The cap bridges two legs on top of a press tower and takes the reaction of whatever presses the roller below. Datum: the centre of its underside.

Below: legs 34 x 50 mm, centred 39 to either side, with M8 screws passing down through them at ±48. Each leg has a 4.02 mm locating hole, at (48, -10) and (-48, 10). Some stations have a spring 25 mm across that pushes on the centre of the underside.

Above: either an air cylinder, 54.5 mm square, or a screw bearing, 80 x 50 mm, both with M6 threads on a 38 mm square. The screw bearing also has two 4 mm pins, 19 to either side. A 16 mm stem passes through the middle.

The upward load is 600 N at most. One cap must suit both kinds of station. Forty-eight a year.

Six hundred newtons over two screws 96 mm apart bends the cap most at its centre, where the bore weakens it. With 20 mm of 6061, 56 wide less an 18 mm bore, the stress is 14,400 N mm / 2,533 mm³, about 6 MPa. The thickness comes from the screw heads that it has to swallow.

The M6 screws come from below. Their heads would reach 24 mm from the centre, but the legs begin at 22, so they are sunk 10 mm deep and the cap lies flat. The M8 heads are sunk 9 mm from above.

The 18 mm bore clears the stem by 1 mm all round. Two pressed pins in the underside find the legs, and two sliding holes on top take the screw bearing's pins; under a cylinder they stay empty. It is milled all over in two set-ups, 126 x 56 mm, and anodised.

The model, in CadQuery:

```python
"""Tower cap."""

import cadquery as cq

TOWER_BOLT_X = 48
LEG_DOWEL_Y = 10
THRUST_DOWEL_X = 19
CAP_W, CAP_D, CAP_T, CAP_BORE = 126, 56, 20, 18
CYL_BOLTS = 38
BOTH = (-1, 1)
CLEARANCE = {6: 6.6, 8: 9}
PRESSED, SLIDING = -0.02, 0.02  # added to a pin's nominal diameter for its reamed hole


def reamed(d, fit, depth):
    """A blind reamed hole with its drill point, from the origin up."""
    drill = round(d - 0.1, 1)
    r = (d + fit) / 2
    return (
        cq.Workplane("XZ")
        .polyline([(0, 0), (r, 0), (r, depth), (drill / 2, depth), (0, depth + 0.3 * drill)])
        .close()
        .revolve(360, (0, 0), (0, 1))
    )


CAP_DOWELS = [(s * TOWER_BOLT_X, -s * LEG_DOWEL_Y) for s in BOTH]
THRUST_DOWELS = [(s * THRUST_DOWEL_X, 0) for s in BOTH]
CAP_SEAT, CYL_SEAT = 9, 10

part = (
    cq.Workplane("XY")
    .box(CAP_W, CAP_D, CAP_T, centered=(True, True, False))
    .faces(">Z").workplane()
    .hole(CAP_BORE)
    .faces(">Z").workplane()
    .pushPoints([(s * TOWER_BOLT_X, 0) for s in BOTH])
    .cboreHole(CLEARANCE[8], 15, CAP_SEAT)
    .faces("<Z").workplane()
    .rarray(CYL_BOLTS, CYL_BOLTS, 2, 2)
    .cboreHole(CLEARANCE[6], 11, CYL_SEAT)
)

cap_dowel = reamed(4, PRESSED, 9.5)
for x, y in CAP_DOWELS:
    part = part.cut(cap_dowel.translate((x, y, 0)))

thrust_dowel = reamed(4, SLIDING, 10).rotate((0, 0, 0), (1, 0, 0), 180)
for x, y in THRUST_DOWELS:
    part = part.cut(thrust_dowel.translate((x, y, CAP_T)))

result = part
```
